Each of the two axes in a plate reader is driven by an open GT2 belt, 6 mm wide and 1.38 mm thick over its teeth. Its two ends must be joined and fixed under the moving part, and must hold 22 N. Take the point on the mounting face midway between the two mounting screws as origin, x along the belt. These M3 screws come from above at x -7 and 7, y 0, midway between the belt's two runs. The belt's centre lies 7.5 mm down, its tooth tips 5.36 mm to one side, teeth inward; the return run has its tooth tips 5.36 mm to the other side. A fixed plate lies 13 mm down. The same part has to trip a slotted optical sensor at the end of travel: the gap is 3.2 mm wide, centred on y 0, spans x -20 to -14 there and has its floor 10 mm down. Temperatures reach 60 °C. Two per reader make 2,000 a year.

Teeth hold a belt better than friction, so the clamp copies the belt's profile. A slot 3.2 mm wide is milled from below, and its inner wall has eleven round grooves at 2 mm pitch, 0.75 mm deep. Five teeth of each belt end lie in them. The slot also takes a 1.5 mm loose jaw behind the belt, pressed by two M3 set screws at the belt's height through a 4.4 mm wall.

The body is 24 mm long and 10.5 mm high, 2.5 mm clear of the plate below. Its inner side stops at 4.3 mm, 1 mm short of the return run. Two M3 threads go right through for the mounting screws.

A fin 1.6 mm thick reaches out to x -20 and trips the sensor, so no separate flag has to be set. It ends 9 mm down, 1 mm above the gap's floor. Milled 6061 aluminium, anodised black, suits such small threads and grooves.

The part in CadQuery (millimetres):

```python
"""Belt clamp. Hangs under the part that it moves and takes five teeth of each end of the belt; the fin is the home sensor's flag."""

import cadquery as cq

BELT_R = (5.36, 6.74)
CLAMP_SCREWS = 7

CLAMP_H = 10.5
CLAMP_BACK = 13
FLAG_SHORT = 1.5
BELT_SLOT = (3.2, 6.5)
BELT_DOWN = 7.5
TOOTH_D, TOOTH_GAPS = 1.1, [(x, BELT_R[0] - 0.2) for x in range(-10, 11, 2)]  # GT2: pitch 2, 0.75 deep

outline = [(12, -4.3), (12, CLAMP_BACK), (-12, CLAMP_BACK), (-12, 0.8), (-20, 0.8), (-20, -0.8), (-12, -0.8), (-12, -4.3)]
clamp = (
    cq.Workplane("XY")
    .polyline(outline)
    .close()
    .extrude(-CLAMP_H)
    .edges("|Z and (>X or >Y)")
    .fillet(1)
    .edges(cq.selectors.NearestToPointSelector((-12, -4.3, -CLAMP_H / 2)))
    .fillet(0.8)
    .edges(cq.selectors.BoxSelector((-12.1, -1, -CLAMP_H + 1), (-11.9, 1, -1)))
    .fillet(2.6)
)

# Belt slot and its teeth, open at the bottom
bottom = cq.Workplane("XY", origin=(0, 0, -CLAMP_H))
belt_slot = bottom.center(0, BELT_R[0] + BELT_SLOT[0] / 2).rect(26, BELT_SLOT[0]).extrude(BELT_SLOT[1])
teeth = bottom.pushPoints(TOOTH_GAPS).circle(TOOTH_D / 2).extrude(BELT_SLOT[1])
clamp = clamp.cut(belt_slot).cut(teeth)

# The flag stops short of the bottom
clamp = clamp.cut(bottom.center(-16.5, 0).rect(9, 10).extrude(FLAG_SHORT))

# Clamp screws, then belt screws from the back into the slot
clamp_screws = bottom.pushPoints([(-CLAMP_SCREWS, 0), (CLAMP_SCREWS, 0)]).circle(3 / 2).extrude(CLAMP_H)
belt_screws = (
    cq.Workplane("XZ", origin=(0, CLAMP_BACK, 0))
    .pushPoints([(x, -BELT_DOWN) for x in (-CLAMP_SCREWS, CLAMP_SCREWS)])
    .circle(3 / 2)
    .extrude(CLAMP_BACK - 7)
)
clamp = clamp.cut(clamp_screws).cut(belt_screws)

result = clamp
```
